- Sits in the middle of a solar panel's back and holds the folded panel to the satellite for launch.
- Panel: 20 mm sandwich with 0.5 mm skins. M5 threads on a 72 by 120 mm rectangle; a 7 mm hole through its centre.
- On the body, a release nut with an M6 thread, in line with that hole. Its face is 17 mm from the panel's back before tightening, and the screw draws the panel in by 1 mm.
- The M6 cap screw is tightened with a 5 mm key from the far side of the panel. After release it must stay with the panel.
- Load: 400 N of preload. The 16 kg wing adds 320 N outward and 950 N along the panel.
- Eight a year.

The screw's head has to be trapped but still turn. I sink an 11 mm pocket, 6.3 mm deep, into the face that lies on the panel. The 6 mm head drops in, and the panel's 7 mm hole is too small to let it out but passes the key. So the screw is captive with no extra part.

The boss is 16 mm high, which leaves the 1 mm that the screw draws up, and 9.7 mm of metal under the head. It is 56 mm across and gives the nut a broad face.

Skins of 0.5 mm can't take a point load, so a foot of 100 by 150 mm, 5 mm thick, spreads it to the four M5 threads. With 720 N of pull and no help from the panel, the foot sees 360 N × 32 mm / (100 × 5² / 6 mm³) = 28 MPa at the boss's edge, which is little for 6061-T6. Along the panel each screw takes about 240 N.

At eight a year I mill it from plate.

CAD program (build123d, mm):

```python
"""Lock fitting. On the back of the panel; it carries the launch lock's bolt."""

from build123d import *

CLEAR = {3: 3.4, 4: 4.5, 5: 5.5, 6: 6.6, 8: 9}  # ISO 273 clearance holes
FITTING_L = 100
FITTING_W = 150
FITTING_T = 5
FITTING_H = 16
FITTING_BOSS = 56
HEAD_ROOM = (11, 6.3)
UP, DOWN = (Align.CENTER, Align.CENTER, Align.MIN), (Align.CENTER, Align.CENTER, Align.MAX)


def corners(x, y, at=(0, 0)):
    return [(at[0] + i * x, at[1] + j * y) for i in (-1, 1) for j in (-1, 1)]


FITTING_FEET = corners(36, 60)
CENTRE = [(0, 0)]


def top(z):
    return Plane.XY.offset(z)


def bottom(z):
    """Looks down from height z; its points are still given as (x, y) of the piece."""
    return Plane(origin=(0, 0, z), x_dir=(1, 0, 0), z_dir=(0, 0, -1))


def on_face(face, point):
    """A point of the face, given by the two coordinates of the piece that vary on it."""
    normal, (u, v) = face.z_dir, point
    origin = (face.origin.X, u, v) if abs(normal.X) > 0.5 else (u, face.origin.Y, v) if abs(normal.Y) > 0.5 else (u, v, face.origin.Z)
    return Plane(origin=origin, z_dir=normal).location


def holes(face, points, d, depth, lead_in=0):
    with Locations(*[on_face(face, p) for p in points]):
        Cylinder(d / 2, depth, align=DOWN, mode=Mode.SUBTRACT)
        if lead_in:
            Cone(d / 2, d / 2 + lead_in, lead_in, align=DOWN, mode=Mode.SUBTRACT)


def plate(length, width, radius, z=0, at=((0, 0),)):
    with BuildSketch(top(z)) as sketch:
        with Locations(*at):
            RectangleRounded(length, width, radius)
    return sketch.sketch


with BuildPart() as part:
    extrude(plate(FITTING_L, FITTING_W, 6), amount=FITTING_T)
    Cylinder(FITTING_BOSS / 2, FITTING_H, align=UP)
    holes(top(FITTING_T), FITTING_FEET, CLEAR[5], FITTING_T)
    holes(top(FITTING_H), CENTRE, CLEAR[6], FITTING_H)
    holes(bottom(0), CENTRE, *HEAD_ROOM)

result = part.part
```
